- Keeps the windings off the iron at the rear half of a stator, and guides the wire between coils.
- Stator: 11 mm long, a second insulator entering from the front. Eight poles 45° apart, 2.2 mm wide, free from 10.25 to 15.35 mm off the axis.
- Every second slot has an iron lug round a tie screw, 4.6 mm from the pole's centre line and 13.85 mm from the axis; the others reach out to 15.9 mm.
- One slot has a rounded notch 1.6 wide and 0.54 deep, 2.5 mm beside a pole's middle. It must set the position.
- Each coil: 66 turns of 0.25 mm wire, five layers.
- The cap's floor lies 3 mm behind the stator, its hub within radius 10.1. Four bosses up to Ø3.5 stand on the screw axes, on a 22.3 mm square.
- A connection board, up to 6.2 mm wide, enters between two coils.
- Winding at 115 °C. Plastic walls from our tools: 0.6 mm or more.
- 100,000 a year.

Every tenth of a millimetre of wall takes winding space, so the slot liners are 0.6 mm from root to tip, the thinnest the tool fills. They have no draft: half a degree on each face would thin the tips to 0.5 mm, 0.1 mm under that limit. They are moulded in PA6 and reach 5.4 mm into the stator, which leaves 0.2 mm between the two insulators. Play to the iron is 0.05 mm.

A saddle over each pole has its corners rounded at 0.65 mm, so the wire does not bend over an edge. A cheek 2.6 mm high keeps the coil off the cap's hub and clears the floor by 0.4 mm.

Outside the coils a wall of the same height forms a 0.3 mm channel for the links. It is left open between the two coils where the board comes in. At the screws, fins 2 mm high lead the links round the bosses, and the liners are cut back 0.2 mm under them so that the cap seats on iron.

A rib fits the notch, so the part goes in one way only. The cheeks, outer wall and fins keep their draft and are 0.65 mm at the root, which leaves at least 0.6 mm at the top. From 0.6 mm the cheeks would thin to 0.55 mm, and the outer wall and fins to 0.57 mm. The added 0.05 mm lies on the side away from the coils, and the cheeks still clear the hub by 0.15 mm.

Drafted liners of 0.7 mm at the root would also have tips of 0.6 mm but leave only 3.6 mm along the pole, and a layer takes 3.8 mm: 14 wires side by side, at 0.27 mm each with enamel. PA6 can be drawn 5.4 mm without draft if the steel is polished along the pull. Ejector pins under the eight saddles push the part off, and the tool is vented at the tips and at the tops of the walls. Filling of the tips and tops, release of the liners and ageing at 115 °C remain to be tested.

CAD program (CadQuery, mm):

```python
"""Rear insulator: z = 0 lies on the stator's rear end, and the liners reach into the slots toward -z.
The notch is placed as seen from the front, so the rib takes its x mirrored."""

import math
import cadquery as cq

SCREW_SQUARE = 22.3
BOSS_D = 3.2  # 1.3 clear of the coils
SCREW_R = SCREW_SQUARE / math.sqrt(2)
POLES = 8
POLE_PITCH = 360 / POLES
PHASES = "ABBAABBA"  # the teeth of the B poles stand a quarter pitch off their centre lines
POLE_W, SHOE_BACK, YOKE, SLOT_BACK = 2.2, 10.25, 15.35, 15.9  # a pole's width, where it starts and ends, and the back of a plain slot
LUG_SIDE, LUG_NOSE, SLOT_R = 4.6, 13.85, 0.25  # iron round the tie screws; the needle has 1.1 beside it for the last layer
KEY_POLE, KEY_AT, KEY_W, KEY_DEPTH = 5, 2.5, 1.6, 0.6  # a notch beside one pole: the rear insulator fits the stack one way only
LINER_PLAY, LINER_T, LINER_L, MOULD_DRAFT = 0.05, 0.6, 5.4, 0.5  # the liners have no draft; the walls that have it are LINER thick at the root, and 0.6 at the top
LINER = LINER_PLAY + LINER_T
CHEEK_H, CHEEK_R, CHEEK_W = 2.6, 1.8, 6.6
CHANNEL, BOARD_GAP = 0.3, 2.5  # the links lie between coils and outer wall; the wall ends this far from the top poles' middles
FIN_H = 2  # fins lead the links past the rear cap's bosses
BOSS_RELIEF, RELIEF_DRAFT = 0.2, 15  # the liners stay clear of the caps' bosses
COIL_L = YOKE - SHOE_BACK - 2 * LINER


def tan(angle):
    return math.tan(math.radians(angle))


def turned(u, v, angle):
    """The point u along and v across the ray at that angle."""
    c, s = math.cos(math.radians(angle)), math.sin(math.radians(angle))
    return u * c - v * s, u * s + v * c


def polar(r, angle):
    return turned(r, 0, angle)


def pole_angle(k):
    return (k + 0.5) * POLE_PITCH


def has_screw(k):
    """Whether the slot after pole k lies between unlike poles."""
    return PHASES[k] != PHASES[(k + 1) % POLES]


SCREWS = [polar(SCREW_R, pole_angle(k + 0.5)) for k in range(POLES) if has_screw(k)]
SCREW_SLOTS, PLAIN_SLOTS, TOP_SLOT = [k for k in range(POLES) if has_screw(k)], [k for k in range(POLES) if not has_screw(k)], 1


def outline(corners):
    """A face through corners (x, y) or (x, y, radius)."""
    anticlockwise = sum(a[0] * b[1] - a[1] * b[0] for a, b in zip(corners, corners[1:] + corners[:1])) > 0
    points = [cq.Vector(*c[:2]) for c in (corners if anticlockwise else corners[::-1])]
    face = cq.Face.makeFromWires(cq.Wire.makePolygon(points, close=True))
    for x, y, radius in (c for c in corners if len(c) > 2):
        corner = min(face.Vertices(), key=lambda v: math.hypot(v.X - x, v.Y - y))
        face = face.fillet2D(radius, [corner])
    return cq.Workplane(obj=face)


def along_pole(radius, across):
    """How far along a pole the line that lies square across the next slot, at that radius, is so far across the pole."""
    return radius / math.cos(math.radians(POLE_PITCH / 2)) - across * tan(POLE_PITCH / 2)


def both_sides(k, half):
    """Corners (along, across) on pole k, and then their mirror images on the next pole."""
    return ([(*turned(u, v, pole_angle(k)), *rest) for u, v, *rest in half]
            + [(*turned(u, -v, pole_angle(k + 1)), *rest) for u, v, *rest in reversed(half)])


def back_corner(inset):
    """Where the yoke behind a coil meets the back of a plain slot."""
    return YOKE - inset, (along_pole(SLOT_BACK - inset, 0) - YOKE + inset) / tan(POLE_PITCH / 2)


def slot_wall(k, inset, radius=None):
    """The wall of the slot after pole k, moved inward by inset: from the root of one shoe round the yoke to the next."""
    r = (radius,) if radius else ()
    side, back, flank = POLE_W / 2 + inset, YOKE - inset, LUG_SIDE - inset
    middle = [(back, flank), (along_pole(LUG_NOSE - inset, flank), flank)] if has_screw(k) else [back_corner(inset)]
    return both_sides(k, [(*corner, *r) for corner in [(SHOE_BACK + inset, side), (back, side), *middle]])


def key(inset):
    """The notch in the yoke, moved inward by inset."""
    notch = [(0, -KEY_W / 2), (KEY_DEPTH, 0), (0, KEY_W / 2)]
    return [turned(YOKE + u - inset, KEY_AT + v, pole_angle(KEY_POLE)) for u, v in notch]


def cheek():
    """The wall that keeps a coil's end away from the hub."""
    inner_face, half, draft = SHOE_BACK, CHEEK_W / 2, CHEEK_H * tan(MOULD_DRAFT)
    side = (
        cq.Workplane("XZ")
        .polyline([
            (inner_face, 0),
            (inner_face + LINER, 0),
            (inner_face + LINER - draft, CHEEK_H),
            (inner_face + draft, CHEEK_H),
        ])
        .close()
        .extrude(CHEEK_W, both=True)
    )
    return (
        cq.Workplane("YZ", origin=(inner_face, 0, 0))
        .polyline([(-half, 0), (half, 0), (half - draft, CHEEK_H), (-half + draft, CHEEK_H)])
        .close()
        .extrude(LINER)
        .edges("|X and >Z")
        .fillet(CHEEK_R)
        .intersect(side)
    )


def outer_walls(inset, open_top):
    """Strips behind each pair of poles, from inset to the outer wall's back; the top one may be open for the board."""
    back, end, strips = -CHANNEL, CHEEK_W / 2, []  # the wall is LINER thick behind the channel
    for k in PLAIN_SLOTS:
        if open_top and k == TOP_SLOT:
            corners = both_sides(k, [(YOKE - inset, -end), (YOKE - back, -end), (YOKE - back, BOARD_GAP), (YOKE - inset, BOARD_GAP)])
            strips += [outline(corners[:4]), outline(corners[4:])]
        else:
            inside, outside = (both_sides(k, [(YOKE - i, -end), back_corner(i)]) for i in (inset, back))
            strips.append(outline(inside + outside[::-1]))
    return strips


def boss_reliefs():
    """What is taken off the liners where the caps' bosses stand over them."""
    radius = BOSS_D / 2 + BOSS_RELIEF
    cone = cq.Solid.makeCone(radius, radius + BOSS_RELIEF * tan(RELIEF_DRAFT), BOSS_RELIEF)
    return (
        cq.Workplane("XY", origin=(0, 0, -BOSS_RELIEF))
        .pushPoints(SCREWS)
        .eachpoint(lambda loc: cone.moved(loc), True)
    )


def insulator_body(open_top):
    """Slot liners, a saddle and a cheek on each pole, and the outer wall on its ledge."""
    side, diagonal = POLE_W / 2, LINER * math.sqrt(0.5)
    saddle = (
        cq.Workplane("YZ", origin=(SHOE_BACK + LINER / 2, 0, 0))
        .moveTo(side + LINER, 0)
        .threePointArc((side + diagonal, diagonal), (side, LINER))
        .lineTo(-side, LINER)
        .threePointArc((-side - diagonal, diagonal), (-side - LINER, 0))
        .close()
        .extrude(COIL_L + LINER)
    )
    former = saddle.union(cheek())

    insulator = cq.Workplane("XY")
    for k in range(POLES):
        ends = both_sides(k, [(SHOE_BACK + inset, CHEEK_W / 2) for inset in (LINER, LINER_PLAY)])
        liner = outline(ends[:2] + slot_wall(k, LINER_PLAY, SLOT_R) + ends[2:] + slot_wall(k, LINER)[::-1])
        insulator = insulator.union(liner.extrude(-LINER_L))
    insulator = insulator.cut(boss_reliefs())
    for k in range(POLES):
        insulator = insulator.union(former.rotate((0, 0, 0), (0, 0, 1), pole_angle(k)))
    for strip in outer_walls(LINER, open_top):
        insulator = insulator.union(strip.extrude(LINER))
    for strip in outer_walls(LINER - CHANNEL, open_top):
        wall = strip.extrude(CHEEK_H - LINER, taper=MOULD_DRAFT)
        insulator = insulator.union(wall.translate((0, 0, LINER)))
    return insulator


body, flank = insulator_body(open_top=True), LUG_SIDE - LINER
first, tip, last = key(2 * LINER_PLAY)
rib = [first, (*tip, SLOT_R), last, *key(LINER / 2)[::-2]]
insulator = body
for k in SCREW_SLOTS:
    fin = both_sides(k, [(along_pole(LUG_NOSE - inset, flank), flank) for inset in (LINER, 0)])
    insulator = insulator.union(outline(fin).extrude(FIN_H, taper=MOULD_DRAFT))
insulator = insulator.union(
    outline([(-x, *rest) for x, *rest in rib]).extrude(LINER_L, taper=MOULD_DRAFT).mirror("XY")
)

result = insulator
```
